Holder for an M8 inductive switch on the end of a gripper. Datum: the housing's end face, at a point on its centreline 8.7 mm below the adapter plate; x out, z up.

- The switch stands upright, axis at x 5, y 0, and must slide to set its height, then be clamped.
- Threads in the face: M3 at (y -6.3, z ±3.7) and (6.3, 0), 5.5 mm deep, for M3 x 12 cap screws with 5.5 x 3 mm heads.
- A shoulder of the housing lies at z -8.3. The end face is 36 mm wide.
- The opposite end has the same pattern mirrored in x. One shape must serve both ends, with the clamping screw on the same long side.
- It must not stand out more than 15 mm.
- Load: the switch and a tug on its cable. 6,000 a year.

6,000 identical pieces a year justify a mould, and glass-filled polyamide is stiff enough to clamp a switch. The shape is symmetrical about mid-height, so turning it upside down fits it to the other end with the clamping side unchanged.

It is 16 mm high, which leaves 0.3 mm to the shoulder and 0.7 mm to the adapter plate. The 8 mm bore has 1 mm of wall at the back and 2.5 mm in front, for 11.5 mm in all.

A 1 mm slit runs from the bore to one side. Two screws hold the bracket, and the third draws the slit shut on the switch. Their heads sink 3.2 mm, leaving 3.7 mm of thread in the housing. Outside, bore and slit have 0.5° of draft, and three thick places are cored from the back.

The part in FreeCAD (millimetres):

```python
"""Sensor bracket."""

import math

import FreeCAD as App
import Part
from FreeCAD import Vector

EDGE = 0.4  # radius at the inner ends of the cored pockets
BRACKET_THICK = 11.5
BRACKET_WIDTH = 20
BRACKET_HEIGHT = 16
BRACKET_CORNER, BRACKET_RADIUS, BRACKET_DRAFT = 0.9, 0.6, 0.5
SENSOR_X, SENSOR_D, SLIT_X, SLIT = 5, 8, 5.5, 1
BRACKET_SCREW_Y, BRACKET_SCREW_PITCH = 6.3, 7.4
BRACKET_HOLE, BRACKET_SEAT, BRACKET_SEAT_X = 3.2, 5.8, 8.3
CORINGS = [(-7, 0, 3, 1.8, 5), (7, 4.8, 3, 3.4, 3.4), (7, -4.8, 3, 3.4, 3.4)]  # y, z, width, height, depth
BRACKET_SCREWS = [(-BRACKET_SCREW_Y, BRACKET_SCREW_PITCH / 2), (-BRACKET_SCREW_Y, -BRACKET_SCREW_PITCH / 2), (BRACKET_SCREW_Y, 0)]


def rounded_rectangle(x, y, z, width, height, radius):
    """A wire across the x axis, centred on y and z."""
    a, b = width / 2 - radius, height / 2 - radius
    corners = [(a, b, 0), (-a, b, 90), (-a, -b, 180), (a, -b, 270)]

    def on_arc(corner, turn):
        cy, cz, start = corner
        angle = math.radians(start + turn)
        return Vector(x, y + cy + radius * math.cos(angle), z + cz + radius * math.sin(angle))

    edges = []
    for i, corner in enumerate(corners):
        following = corners[(i + 1) % 4]
        edges.append(Part.Arc(on_arc(corner, 0), on_arc(corner, 45), on_arc(corner, 90)).toShape())
        edges.append(Part.LineSegment(on_arc(corner, 90), on_arc(following, 0)).toShape())
    return Part.Wire(edges)


def drafted_block(y, z, width, height, corner, length, draft, radius):
    """A rounded block from x = 0 that narrows along x, with its far end filleted."""
    inset = length * math.tan(math.radians(draft))
    near = rounded_rectangle(0, y, z, width, height, corner)
    far = rounded_rectangle(length, y, z, width - 2 * inset, height - 2 * inset, corner - inset)
    block = Part.makeLoft([near, far], True, True)
    return block.makeFillet(radius, [e for e in block.Edges if e.CenterOfMass.x > length - 0.01])


def bracket_block():
    """The bracket's outside, drafted from the parting line round its back."""
    return drafted_block(0, 0, BRACKET_WIDTH, BRACKET_HEIGHT, BRACKET_CORNER,
                         BRACKET_THICK, BRACKET_DRAFT, BRACKET_RADIUS)


def bracket_slit():
    """The upper half of the sensor's bore and of the slit that the third screw draws shut."""
    spread = BRACKET_HEIGHT * math.tan(math.radians(BRACKET_DRAFT))
    bore = Part.makeCone(SENSOR_D / 2, SENSOR_D / 2 + spread, BRACKET_HEIGHT, Vector(SENSOR_X, 0, 0))
    bore.rotate(Vector(SENSOR_X, 0, 0), Vector(0, 0, 1), 83)  # puts the cone's seam inside the slit
    left, right = SLIT_X - SLIT / 2, SLIT_X + SLIT / 2
    profile = Part.makePolygon([
        Vector(left, 0, 0),
        Vector(right, 0, 0),
        Vector(right + spread, 0, BRACKET_HEIGHT),
        Vector(left - spread, 0, BRACKET_HEIGHT),
        Vector(left, 0, 0),
    ])
    slit = Part.Face(profile).extrude(Vector(0, BRACKET_WIDTH, 0))
    return bore.fuse(slit)


bracket = bracket_block()
slit = bracket_slit()
bracket = bracket.cut(slit)
bracket = bracket.cut(slit.mirror(Vector(0, 0, 0), Vector(0, 0, 1)))
for y, z in BRACKET_SCREWS:
    hole = Part.makeCylinder(BRACKET_HOLE / 2, BRACKET_THICK, Vector(0, y, z), Vector(1, 0, 0))
    seat = Part.makeCylinder(BRACKET_SEAT / 2, BRACKET_THICK - BRACKET_SEAT_X,
                             Vector(BRACKET_SEAT_X, y, z), Vector(1, 0, 0))
    bracket = bracket.cut(hole).cut(seat)

# Cored out from the back
for y, z, width, height, depth in CORINGS:
    bracket = bracket.cut(drafted_block(y, z, width, height, BRACKET_RADIUS, depth, 2 * BRACKET_DRAFT, EDGE))

result = bracket
Part.show(result)
```
